- Lower half of a cap where a 6 mm signal lead enters a motor. The lead is laid in from above, already plugged in.
- Datum D: a point on the motor's flat seat, 26 x 36 mm, with D in its middle.
- Hatch 14 x 19 mm, its middle 3 behind D, must stay open for the lead's plug, which goes down through this part. The plug is 13.5 across and 5.2 from front to back, its middle 2.5 behind D.
- Rubber under the foot: 0.8 when squeezed.
- Four 3.5 mm sleeves pass through, 4.4 in front of and 9.8 behind D, 12.5 to each side.
- The lead rises forward at 20° from point K, 5.3 above the seat and 0.5 behind D. An 8 mm rubber bush surrounds it at the front.
- The upper half meets this one level with K behind it, and along the lead in front, with 0.8 of rubber between.
- A band on the lead, 2.5 long, starts 6.4 from K and ends nearer K. Its wings, 12.4 across and 1 thick, must be carried, and stopped when pushed in.
- Straight-opening mould. 20,000 a year.

Because the halves meet along the lead, its seat here is an open half-round. The lead drops in, and the mould needs no side core. Glass-filled nylon keeps the rims flat between the screws, and the walls are 1.8 mm.

The foot is about 25 x 34 mm, inside the seat's edges. The front leans back by 20°, so it stands square to the lead and the bush has an even land.

On each side of the lead a shelf lies 0.05 mm under the wing. Behind the wing a rib rises above it and takes a push on the lead. The gap in front is left for the upper half to reach in. Shelf and rib reach 2.2 mm over the hatch's front edge, but stay 1.7 mm in front of the plug as it goes in.

Bosses surround the sleeves, with holes that taper from 3.8 mm at the foot to 3.7 at the joint. The front corners, where boss and leaning wall run together, are cored out from below to avoid sink marks.

The part in CadQuery (millimetres):

```python
"""Encoder cap base. A shelf on each side of the lead carries a wing, and a rib behind it takes a push."""

from math import cos, radians, sin, tan
import cadquery as cq

cap_wall, gasket_t, gasket_squeeze = 1.8, 1, 0.2
gasket_gap = gasket_t - gasket_squeeze
band_len = 2.5
wing_t = 1
wing_play = 0.05
rib_t = 1.4
cap_len = 25.4
cap_w = 34
cap_h = 11.8
cap_lean = 20
cap_split, cap_knee = 5.3, 0.5  # the joint of base and lid rises along the lead from here forward
hump_h = 13.9
cap_screws = [(x, y) for x in (-4.4, 9.8) for y in (-12.5, 12.5)]
base_boss = 2.9
lid_boss = 4
bush_d = 8
sleeve_hole = 3.6
wing_front, wing_rib_y, tongue_depth, shelf_depth = 6.4, 4.1, 1.4, 3.2  # the wings' pockets, from the knee of the joint


def turned(point, angle):
    x, y = point
    return x * cos(radians(angle)) - y * sin(radians(angle)), x * sin(radians(angle)) + y * cos(radians(angle))


def slope(angle):
    return tan(radians(angle))


lead_plane = cq.Plane(origin=(cap_knee, 0, cap_split), xDir=(0, 1, 0), normal=(-cos(radians(cap_lean)), 0, sin(radians(cap_lean))))
lead_mouth = (cap_knee + cap_len / 2) * cos(radians(cap_lean)) - cap_split * sin(radians(cap_lean))  # from the knee to the front face


def cap_hull(wall=0):
    """Base and lid as one body; the front leans back, square to the lead."""
    sections = []
    for z in (0, hump_h):
        front, rear = -cap_len / 2 + wall * 1.1 + z * slope(cap_lean), cap_len / 2 - wall - z * slope(1.5)
        outline = cq.Sketch().rect(rear - front, cap_w - 2 * (wall + z * slope(1.5))).vertices().fillet(1.5 - wall / 3)
        sections.append(outline.moved(cq.Location(cq.Vector((front + rear) / 2, 0, z))))
    return cq.Workplane().placeSketch(*sections).loft(ruled=True)


def below_split(lift):
    """All that lies under the joint of base and lid, lifted by so much."""
    z = cap_split + lift
    points = [(-40, -30), (40, -30), (40, z), (cap_knee, z), (-40, z + (40 + cap_knee) * slope(cap_lean))]
    return cq.Workplane("XZ").polyline(points).close().extrude(50, both=True)


def cap_room(boss=base_boss):
    """The room in base and lid, between corner bosses of that radius."""
    bosses = (
        cq.Workplane()
        .pushPoints([(x + (3 if x > 0 else -3), y + (2 if y > 0 else -2)) for x, y in cap_screws])
        .rect(6, 4)
        .offset2D(boss)
        .extrude(hump_h, taper=-1)
    )
    return cap_hull(cap_wall).cut(bosses)


def lead_seat(d):
    return cq.Workplane(lead_plane).circle(d / 2).extrude(lead_mouth + 2)


def base_pockets():
    """Core out the base's thick front corners from below"""
    return (
        cq.Workplane("XY", origin=(0, 0, gasket_gap))
        .pushPoints([(x - 4.3, y * 1.05) for x, y in cap_screws if x < 0])
        .slot2D(4.4, 2.4, 90)
        .extrude(4, taper=3)
    )


def along_lead(s, n):
    """A point of the cap's side view: s forward along the lead from the knee, n above the lead's middle."""
    x, z = turned((-s, n), -cap_lean)
    return cap_knee + x, cap_split + z


def both_sides(points, outer):
    """A side view, drawn out from beside the lead to outer, left and right."""
    return (
        cq.Workplane("XZ")
        .workplane(offset=wing_rib_y)
        .polyline(points)
        .close()
        .extrude(outer - wing_rib_y)
        .mirror("XZ", union=True)
    )


def plumb(point, drop):
    """So far under a point, leaning back by the draft."""
    return point[0] + abs(drop) * slope(2), point[1] - drop


joint_n, wing_n = gasket_gap / 2 * cos(radians(cap_lean)), wing_t / 2 + wing_play
wing_rear, wall_s = wing_front - band_len - wing_play, lead_mouth - cap_wall * 1.1 * cos(radians(cap_lean))
shelf_y, rib_top = cap_screws[1][1] - 2, along_lead(wing_rear - rib_t / 2, tongue_depth)
shelf_front, shelf_rear = along_lead(wall_s + 0.5, -shelf_depth), plumb(rib_top, shelf_depth + tongue_depth + 0.3)

notch = -tongue_depth - 0.2
shelf = [shelf_front, along_lead(wall_s + 0.5, -joint_n), along_lead(wall_s, -joint_n), plumb(along_lead(wall_s, -joint_n), 1.3), along_lead(wing_front - 0.15, notch),
         along_lead(wing_front - 0.15, -wing_n), along_lead(wing_rear, -wing_n), along_lead(wing_rear, tongue_depth), rib_top, shelf_rear]
lid_walls = below_split(5).cut(below_split(-gasket_gap / 2)).cut(cap_room(lid_boss + 0.5))

sleeve = cq.Solid.makeCone(sleeve_hole / 2 + 0.1, sleeve_hole / 2, cap_h)
sleeves = cq.Workplane().pushPoints(cap_screws).eachpoint(lambda loc: sleeve.moved(loc))

base = (
    cap_hull()
    .intersect(below_split(-gasket_gap / 2))
    .cut(cq.Workplane().box(2 * cap_len, 2 * cap_w, 2 * gasket_gap))
    .cut(cap_room())
    .union(both_sides(shelf, shelf_y).cut(lid_walls))
    .cut(base_pockets())
    .cut(lead_seat(bush_d))
    .cut(sleeves)
)

result = base
```
